Needed: 3,000 a year of a nut that closes the friction clutch of a microscope's focus drive. It sits on the end of a fixed brass bearing sleeve. Distances run outward from the sleeve's shoulder.

- The sleeve's shoulder is 15.96 mm across. Beyond it is a relief groove, then an M14 × 0.5 thread from 0.9 to 3 mm.
- An acetal washer, 20 mm outside and 16.2 mm inside, lies level with the shoulder and presses on the nut with 55 N. The washer may turn, dragging on the nut with about 100 N mm.
- A gear turns 3.1 mm beyond the shoulder.
- A 5 mm stub circles the nut, its centre 13.25 mm from the axis.
- The nut must come tight on the shoulder, so that the washer always has the same fixed face. It is tightened from the open end, before the gear goes on.

The circling stub leaves a radius of 13.25 - 2.5 = 10.75 mm, while the washer reaches out to 10 mm. A hexagon that clears the stub would be at most 18.6 mm across flats and would leave parts of the washer bare. The nut is therefore round, 20 mm across, and turned from brass bar.

It is 3 mm high, which covers the whole thread and stays 0.1 mm short of the gear. A spanner cannot grip its round side, so a slot 2.5 mm wide and 1 mm deep crosses the outer face and gives a pin or blade spanner two places to hold.

The inner face is flat and does two jobs: its inner part stops on the sleeve's shoulder, and its outer part carries the washer. Tightening the nut therefore does not change the clutch force. The washer's drag reverses with the drive, and one way it works to unscrew the nut. A fifth of a turn would bring the nut out by 0.1 mm, against the gear, so it is fitted with thread locker, which must be kept off the washer. 55 N is little for this thread, so strength decides nothing here.

CAD program (CadQuery, mm):

```python
"""Sleeve nut."""

import cadquery as cq

SPANNER_SLOT = (2.5, 1)  # width and depth
NUT_THREAD = (14, 0.5)
SLEEVE_NUT = (20, 3)  # outside diameter and length
ease = 0.3

result = (
    cq.Workplane("XY")
    .circle(SLEEVE_NUT[0] / 2)
    .circle(NUT_THREAD[0] / 2)
    .extrude(SLEEVE_NUT[1])
    .edges("%CIRCLE")
    .chamfer(ease)
    # spanner slot across the top
    .faces(">Z")
    .workplane(origin=(0, 0, SLEEVE_NUT[1]))
    .rect(60, SPANNER_SLOT[0])
    .cutBlind(-SPANNER_SLOT[1])
)
```
